Inside a robot cart, four electrical units and a circuit board need a common shelf that is loaded on the bench and slid in from the rear.

x is across from the cart's middle, y rearward. Two level ledges run along the sides, their inner edges at x = ±120, with M5 threads at x = ±132.5, y = 20 and 540. Frame posts leave 290 mm between them. The rear wall is at y = 610. The welded frame may be 0.5 mm out.

Screws from above, M4:
- controller, 10 kg: x 66.5 and 113.5, y 93 and 467
- computer, 6 kg: x −113 and −71, y 173 and 467
- supply, 0.5 kg: x −20 and 10, y 373 and 487
- relay, 0.4 kg: x −22.5 and 12.5, y 98 and 202

Board standoffs, M3: x −35 and 25, y 245 and 325.

Mains cords rise from below at the rear, behind y = 520. 60 a year.

17 kg of units stand mostly near the ledges, so thin sheet is enough. I take 2 mm mild steel, laser-cut, bent and zinc plated.

The tray is 284 mm wide, which leaves 3 mm to the posts on each side, and 650 mm long. Both long edges are bent up to 20 mm. They stiffen the sheet and leave its underside flat to slide on the ledges.

Two millimetres is too thin for a good thread, so clinch nuts are pressed in from below: sixteen M4 in 5.4 mm holes and four M3 in 4.2 mm holes. The units can then be screwed down from above.

The four fixing holes are 6.6 mm for M5 screws. Their 0.8 mm of play all round takes up the frame's error.

At the rear a notch 230 mm wide, from y = 515 to the end, lets the cords come up. The 27 mm strips beside it still rest on the ledges.

The part in CadQuery (millimetres):

```python
"""Tray. It slides in on two ledges, clear of the uprights; its wide holes take up the welded frame's errors."""

import cadquery as cq

CLEARANCE = {2: 2.4, 2.5: 2.9, 3: 3.4, 4: 4.5, 5: 5.5, 6: 6.6, 8: 9, 10: 11}
CLINCH_NUT = {3: (4.2, 6.3, 1.5), 4: (5.4, 7.9, 2)}  # hole, across, high


def grid(us, vs):
    return [(u, v) for u in us for v in vs]


def square(wide, high, centre=(0, 0)):
    return grid((centre[0] - wide / 2, centre[0] + wide / 2), (centre[1] - high / 2, centre[1] + high / 2))


FLOOR_TOP = 147
TUBE = 40
UPRIGHT_X = 165
FRONT_Y = -30
REAR_Y = 590
INSIDE_X = UPRIGHT_X - TUBE / 2
TRAY_Z, TRAY_HALF, TRAY_THICK, TRAY_FLANGE, TRAY_NOTCH = 430, INSIDE_X - 3, 2, 20, (-115, 115, 515, 700, 12)
TRAY_ENDS, LEDGE = (FRONT_Y - 15, REAR_Y + 15), (25, 8)
TRAY_BOLTS = grid((LEDGE[0] / 2 - INSIDE_X, INSIDE_X - LEDGE[0] / 2), (20, 540))
UNITS = {"Isolation transformer": ((0, 110), FLOOR_TOP, (220, 200, 130), 5), "Backup battery": ((-45, 375), FLOOR_TOP, (120, 250, 250), 5),
         "Arm controller": ((90, 280), TRAY_Z, (95, 360, 320), 4), "Computer": ((-92, 320), TRAY_Z, (85, 280, 260), 4),
         "Power supply": ((-5, 430), TRAY_Z, (60, 100, 70), 4), "Safety relay": ((-5, 150), TRAY_Z, (70, 90, 80), 4)}
UNIT_SPOTS = {name: square(size[0] // 2, size[1] + 14, spot) for name, (spot, _, size, _) in UNITS.items()}
IO_BOARD_SPOT = (-5, 285)
IO_BOARD_SPOTS = square(60, 80, IO_BOARD_SPOT)
TRAY_SPOTS = [spot for name, unit in UNITS.items() if unit[1] == TRAY_Z for spot in UNIT_SPOTS[name]]
TRAY_HOLES = [(CLINCH_NUT[4][0], TRAY_SPOTS), (CLINCH_NUT[3][0], IO_BOARD_SPOTS), (CLEARANCE[6], TRAY_BOLTS)]


def trough(half, bottom, high, radius):
    """A block as long as the tray, with its two lower long edges rounded."""
    return (
        cq.Workplane("XY", origin=(0, TRAY_ENDS[0], bottom))
        .box(2 * half, TRAY_ENDS[1] - TRAY_ENDS[0], high, centered=(True, False, False))
        .edges("|Y and <Z")
        .fillet(radius)
    )


# Sheet bent up at both sides, at an inner radius of its thickness
tray = trough(TRAY_HALF, TRAY_Z - TRAY_THICK, TRAY_FLANGE, 2 * TRAY_THICK).cut(
    trough(TRAY_HALF - TRAY_THICK, TRAY_Z, TRAY_FLANGE - TRAY_THICK, TRAY_THICK)
)

# Notch in the rear edge
x0, x1, y0, y1, radius = TRAY_NOTCH
notch = (
    cq.Workplane("XY", origin=(x0, y0, TRAY_Z - TRAY_THICK))
    .box(x1 - x0, y1 - y0, TRAY_THICK, centered=False)
    .edges("|Z")
    .fillet(radius)
)
tray = tray.cut(notch)

# Holes for the clinch nuts and the tray's bolts
floor = cq.Workplane("XY", origin=(0, 0, TRAY_Z))
for d, spots in TRAY_HOLES:
    tray = tray.copyWorkplane(floor).pushPoints(spots).hole(d, TRAY_THICK)

result = tray
```
